A pair of these links pushes each contact carrier of a 690 V air circuit breaker shut, and must insulate the earthed crank that drives it from the live contacts, with 12 kV impulses and hot arc gas about. Each link joins two 9.94 mm steel pins, 65.1 mm apart, and has 5.06 mm of room along them between the crank or carrier lug and the pin's head or clip. On its way it passes through a sliding shutter 2 mm thick, in an upright slot 5.6 mm wide and 20.3 mm high, while its slope changes from 0 to 11°; a fault may load it with about 4.6 kN of thrust, and 16,000 are needed a year.

A steel link would add no insulation between crank and contacts, so this one is glass-epoxy laminate, G10. There are 65.1 − 10 = 55 mm of laminate between the two eyes.

The plate is 4.76 mm thick, which leaves 0.3 mm of play in the 5.06 mm room. Stock laminate of this thickness is commonly sold to about ±0.5 mm, and a sheet at the thick end would not go in, so it is ordered sanded to 4.9 mm at most, which still leaves 0.16 mm. At the fault's peak an eye bears with 4600 / (10 × 4.76) = 97 MPa, which this laminate stands edgewise.

The outline is a straight strip 19 mm wide with round ends, so there is 4.5 mm of material round each eye. The slot sets the upper limit: tilted by 11° in a 2 mm shutter, the link takes up 19 / cos 11° + 2 × tan 11° = 19.7 mm of the 20.3.

The outline is milled, because a laser would leave a charred edge along which current could track. Both eyes are reamed to 10 mm, so the pair shares the load and the pins turn freely.

CAD program (OpenSCAD, mm):

```openscad
// Pole link.

$fn = 96;

LINK_T = 4.76;
PIN_D = 10;
EYE_R = 10;
POLE_LINK = 65.1;
eps = 0.01;

eyes = [[0, 0], [POLE_LINK, 0]];

module discs(d, centres) {
    for (centre = centres)
        translate(centre) circle(d = d);
}

// Plate of that outline, from x = 0; holes of diameter d at the centres.
module flat_piece(thick, d, centres) {
    rotate([90, 0, 90])
        difference() {
            linear_extrude(thick) children();
            translate([0, 0, -eps])
                linear_extrude(thick + 2 * eps) discs(d, centres);
        }
}

flat_piece(LINK_T, PIN_D, eyes)
    hull() discs(2 * (EYE_R - 0.5), eyes);
```
